Pupils change the battery of a small balancing robot by hand, without tools. This part keeps the pack in place on the floor plate, and shields it from sharp things around it. Heights count from the floor's top; lengths from the floor's front pair of holes.

- Pack: 44 wide, 18 deep, 21 high, with 1.5 mm round long edges. It lies 0.2 mm up on a pull ribbon, from 1.7 ahead to 16.3 mm behind, and leaves backward.
- A foam strip 1.5 mm thick goes between pack and holder at the front, and must be slightly squeezed.
- Floor: 1.5 mm thick; 2.2 mm holes at ±25.5 mm, one pair at zero and one 5.5 mm behind.
- Above: the main board's underside is 25 mm up, and its solder pins end 24 mm up. Between 4 and 16 mm to the robot's right of the middle, no pin is more than 13 mm behind. Two pegs of the pack's socket come through the board at ±2.5 mm, 15.3 mm behind.
- Ahead: the servo brackets end 4.1 mm away.
- Load: 38 g at five times its weight, in any direction.
- Storage at up to 60 °C without the pack. 300 needed a year.

A hood with a built-in catch does the whole job in one piece. Powder-printed PA12 suits it: the catch has to bend at every battery change, and 300 a year don't pay for a mould.

The room inside is 44.6 mm wide, 0.3 mm clear of the pack on each side. In front there is 1.1 mm for the 1.5 mm foam, which presses the pack back against the catch and gives if the pack swells. The 1.4 mm roof ends 22.9 mm up, 1.1 mm below the pins.

The catch is a tongue in the roof, 12 mm wide and 12.3 mm long to its barb. The barb hangs 1.8 mm below the pack's top, past the 1.5 mm round edge, so it bears squarely on the back. Lifting it by that much strains the root by about 1.5 × 1.4 × 1.8 / 12.3² = 2.5 %, which this nylon stands. A 30° slope lets the pack push it up on the way in.

The catch has little room above it, so its tip thins to 0.6 mm at the end. Lifted by 1.8 mm, it slopes by about 1.5 × 1.8 / 12.3 = 0.22 at the barb, so its tip, 3.4 mm further back, rises 1.8 + 0.22 × 3.4 = 2.55 mm, from 21.8 to 24.35 mm up. The tongue's taper and a finger at its very end add up to 0.2 mm. That leaves at least 0.45 mm under the board, more than a powder print's usual scatter of 0.3 mm. An end 1 mm thick would leave 0.25 mm at best, and might strike the board before the pack is free.

Two feet carry a peg and a screw pilot each.

The part in CadQuery (millimetres):

```python
"""Battery holder. A hood on the floor plate, open behind. The tongue in its roof snaps over the pack's edge; a finger lifts it.

The origin is in the middle, 14.5 above the floor's top and 14.5 ahead of its front pair of holes; x points to the robot's left, y backward, z up.
"""

import math
import cadquery as cq

TAPPING_PILOT = 1.6  # screws for plastics, 2.0
LEAD_IN = 0.3
PEG_D = 2
BODY_BOTTOM = -14.5
FLOOR_T = 1.5
BATTERY, BATTERY_EDGE, BATTERY_Y = (44, 18, 21), 1.5, 21.8
RIBBON_T = 0.2
BATTERY_Z = BODY_BOTTOM + RIBBON_T
BATTERY_FRONT, BATTERY_BACK, BATTERY_TOP = BATTERY_Y - BATTERY[1] / 2, BATTERY_Y + BATTERY[1] / 2, BATTERY_Z + BATTERY[2]
PAD_GAP = 1.1
HOLDER_PLAY, HOLDER_WALL, HOLDER_ROOF, HOLDER_BACK, HOLDER_FOOT_W, HOLDER_FOOT_H = 0.3, 1, 1.4, 24, 5.4, 6.5
HOLDER_SCREWS, HOLDER_PEGS = ([(x, y) for x in (-25.5, 25.5)] for y in (14.5, 20))
LATCH_X, LATCH_W, LATCH_SLIT, LATCH_ROOT, LATCH_TIP_T, LATCH_END_T = -10, 12, 0.6, 18.5, 1, 0.6  # it lifts beside the pegs of the pack's socket
LATCH_BARB, LATCH_LEAD = BATTERY_EDGE + 0.3, 30  # it reaches past the pack's round edge, and bears square on its back


def drill_z(part, places, d, z0, z1):
    """Bores along z, cut from the part."""
    return part.cut(cq.Workplane(origin=(0, 0, z0)).pushPoints(places).circle(d / 2).extrude(z1 - z0))


half, front, ceiling = BATTERY[0] / 2 + HOLDER_PLAY, BATTERY_FRONT - PAD_GAP, BATTERY_TOP + HOLDER_PLAY
barb_z = BATTERY_TOP - LATCH_BARB
tip_y = BATTERY_BACK + HOLDER_PLAY + LATCH_BARB / math.tan(math.radians(LATCH_LEAD))
corner = (True, False, False)

holder = cq.Workplane(origin=(0, front - HOLDER_WALL, BODY_BOTTOM)).box(
    2 * (half + HOLDER_WALL), HOLDER_BACK - front + HOLDER_WALL, ceiling + HOLDER_ROOF - BODY_BOTTOM, centered=corner
)

# feet
foot_length = HOLDER_PEGS[0][1] - HOLDER_SCREWS[0][1] + HOLDER_FOOT_W
feet = (
    cq.Workplane(origin=(0, 0, BODY_BOTTOM))
    .pushPoints([(screw[0], (screw[1] + peg[1]) / 2) for screw, peg in zip(HOLDER_SCREWS, HOLDER_PEGS)])
    .slot2D(foot_length, HOLDER_FOOT_W, 90)
    .extrude(HOLDER_FOOT_H)
)
pegs = cq.Workplane(origin=(0, 0, BODY_BOTTOM)).pushPoints(HOLDER_PEGS).circle(PEG_D / 2).extrude(-(FLOOR_T - 0.2))
holder = holder.union(feet).union(pegs).faces("<Z").edges().chamfer(LEAD_IN)

holder = holder.cut(
    cq.Workplane(origin=(0, front, BODY_BOTTOM)).box(2 * half, BATTERY[1], ceiling - BODY_BOTTOM, centered=corner)
)
holder = holder.faces(">Y").edges("|Z").filter(lambda e: abs(e.Center().x) < half + 0.1).chamfer(LEAD_IN)

holder = holder.cut(
    cq.Workplane(origin=(LATCH_X, LATCH_ROOT, ceiling)).box(LATCH_W + 2 * LATCH_SLIT, BATTERY[1], HOLDER_ROOF, centered=corner)
)

# tongue and barb; it tapers, for room under the board
barb = [(BATTERY_BACK, ceiling), (BATTERY_BACK, barb_z), (BATTERY_BACK + HOLDER_PLAY, barb_z), (tip_y, BATTERY_TOP)]
tongue = (
    cq.Workplane("YZ", origin=(LATCH_X, 0, 0))
    .polyline([
        (LATCH_ROOT, ceiling),
        *barb,
        (tip_y, BATTERY_TOP + LATCH_END_T),
        (BATTERY_BACK, ceiling + LATCH_TIP_T),
        (LATCH_ROOT, ceiling + HOLDER_ROOF),
    ])
    .close()
    .extrude(LATCH_W / 2, both=True)
)
holder = holder.union(tongue)

result = drill_z(holder, HOLDER_SCREWS, TAPPING_PILOT, BODY_BOTTOM, BODY_BOTTOM + HOLDER_FOOT_H)
```
